A circuit board that reads five motor sensors rides on a robot's column and needs a housing sealed to IP65. The board is 80 × 186 mm and 1.6 mm thick. It stands on six 10 mm spacers with M3 studs, 35 mm either side of its long centreline, at its middle and 88 mm to each end. Six plugs along one long edge, 28 mm apart, take cables through M12 × 1.5 glands that must ground their screens; each lead needs about 50 mm between board and gland. The column offers four M6 threads on a 56 × 96 mm pattern, reached from inside. A flat lid with a foam gasket closes the box. It sees vibration, dust, washing and 0 to 55 °C, and 400 are built a year.

Glands that ground screens need metal walls, and a die for 400 boxes a year costs more than it saves. So the box is milled from 6061-T6 plate, 220 × 150 × 48 mm, with no seam between walls and floor.

Walls are 6 mm, which gives each gland thread four turns. The floor is 8 mm, so the M3 holes for the spacers end blind. The board sits 26 mm off centre and leaves 55 mm toward the glands for the leads. The gland holes line up with the plugs, 25 mm above the underside.

Four 6.6 mm holes in the floor take the M6 screws. Two of their heads lie in the 10 mm under the board, so the box is mounted first and the board after it. The four holes open into the sealed space, so each head needs a sealing washer under it, 6 × 10 × 1 mm; head and washer together stand 7 mm high.

The room's corners are cut off by 12 mm. That leaves about 5 mm of metal round each M4 lid screw and keeps all four outside the sealed space.

CAD program (FreeCAD, mm):

```python
"""Board box."""

import FreeCAD as App
import Part
from FreeCAD import Vector

BOX_L, BOX_W, BOX_H, BOX_WALL, BOX_FLOOR, BOX_SCREWS, LID_SCREWS = 150, 220, 48, 6, 8, (56, 96), (136, 206)
BOARD_X = -26
BOARD_HOLES = [(x, y) for x in (-35, 35) for y in (-88, 88)] + [(-35, 0), (35, 0)]
PLUG_Y = dict(zip(("A6", "A5", "A3", "A2", "A1", "data"), range(-70, 71, 28)))
GLAND_Z = 25
PITCH = {3: 0.5, 4: 0.7, 5: 0.8, 6: 1, 8: 1.25, 10: 1.5, 12: 1.75, 16: 2, 20: 2.5, 24: 3}
CLEARANCE = {3: 3.4, 4: 4.5, 5: 5.5, 6: 6.6, 8: 9, 10: 11, 12: 13.5, 16: 17.5, 24: 26}
FRONT = Vector(1, 0, 0)


def facing(at, way):
    """A place whose z points along way."""
    return App.Placement(Vector(*at), App.Rotation(Vector(0, 0, 1), way))


def pos(x, y, z):
    return App.Placement(Vector(x, y, z), App.Rotation())


def grid_of(dx, dy, z):
    return [pos(x, y, z) for x in (-dx / 2, dx / 2) for y in (-dy / 2, dy / 2)]


def round_upright_edges(solid, radius):
    return solid.makeFillet(radius, [e for e in solid.Edges if e.BoundBox.ZLength > 1])


def drill_shape(d, depth, m=0, thread=0):
    """A drilled hole with its mouth at the origin, going down along z."""
    bore = Part.makeCylinder(d / 2, depth, Vector(0, 0, -depth))
    tip = Part.makeCone(0, d / 2, 0.3 * d, Vector(0, 0, -depth - 0.3 * d))
    pieces = [tip]
    if m:
        pieces.append(Part.makeCylinder(m / 2, thread, Vector(0, 0, -thread)))
    return bore.multiFuse(pieces).removeSplitter()


def plain(places, d, depth):
    shape = drill_shape(d, depth)
    return [shape.transformed(p.toMatrix()) for p in places]


def tapped(places, m, thread, depth=None, pitch=None):
    pitch = pitch or PITCH[m]
    shape = drill_shape(round(m - pitch + 0.01, 1), depth or thread + 3 * pitch, m, thread)
    return [shape.transformed(p.toMatrix()) for p in places]


def box_room():
    x, y, corner = BOX_L / 2 - BOX_WALL, BOX_W / 2 - BOX_WALL, 12
    quarter = [(x, y - corner), (x - corner, y)]
    corners = [
        Vector(sx * u, sy * v, BOX_FLOOR)
        for sx, sy in ((1, 1), (-1, 1), (-1, -1), (1, -1))
        for u, v in quarter[:: sx * sy]
    ]
    room = Part.Face(Part.makePolygon(corners + corners[:1])).extrude(Vector(0, 0, BOX_H))
    return round_upright_edges(room, 8)


def box_holes():
    return {
        "column": plain(grid_of(*BOX_SCREWS, BOX_FLOOR), CLEARANCE[6], BOX_FLOOR + 1),
        "board": tapped([pos(BOARD_X + x, y, BOX_FLOOR) for x, y in BOARD_HOLES], 3, 5, 6),
        "lid": tapped(grid_of(*LID_SCREWS, BOX_H), 4, 11),
        "glands": tapped([facing((BOX_L / 2, y, GLAND_Z), FRONT) for y in PLUG_Y.values()], 12, BOX_WALL + 4, pitch=1.5),
    }


part = Part.makeBox(BOX_L, BOX_W, BOX_H, Vector(-BOX_L / 2, -BOX_W / 2, 0))
part = round_upright_edges(part, 7)
part = part.cut(box_room())
part = part.cut([hole for group in box_holes().values() for hole in group])

result = part
Part.show(result)
```
